Two steel bars lie across the 4 mm deck of a driverless vehicle and carry the guide rods of one of its two driven wheels. When the wheel pulls, both bars try to roll over in the same direction, and the thin deck alone would flex. This part lies under the deck and links the bars' ends, to keep them level. It meets the two M10 bolts that come through bar and deck, 490 mm apart. At each bolt it may have to take a twist of 70 Nm, both in the same sense. Four are needed per vehicle, 160 a year.

Two equal twists in the same sense bend the link into a flat S, with the largest moment at the bolts. That is just where the holes weaken it, so the section there decides the size.

I take S235 flat bar, 25 × 15 mm, laid flat against the deck. Beside an 11 mm hole 14 mm of width remain, with a section modulus of 14 × 15² / 6 = 525 mm³. At 70 Nm the stress is 133 MPa, against a yield of 235 MPa.

The bar is sawn to 530 mm, which leaves 20 mm beyond each hole's centre. Two drilled holes, 245 mm from the middle, are all the machining it needs. They have the normal clearance for M10, as the clamped faces pass on the twist.

The model, in FreeCAD:

```python
"""Bar tie. Under the deck from one support bar's bolt to the other's; it holds both bars level, and takes the twist that traction puts on them."""

import FreeCAD as App
import Part
from FreeCAD import Vector

GUIDE_X = 245
TIE = (530, 25, 15)
CLEAR = {3: 3.4, 4: 4.5, 5: 5.5, 6: 6.6, 8: 9, 10: 11}

length, width, height = TIE
tie = Part.makeBox(length, width, height, Vector(-length / 2, -width / 2, -height))
for x in (-GUIDE_X, GUIDE_X):
    tie = tie.cut(Part.makeCylinder(CLEAR[10] / 2, height + 2, Vector(x, 0, -height - 1)))

result = tie
Part.show(result)
```
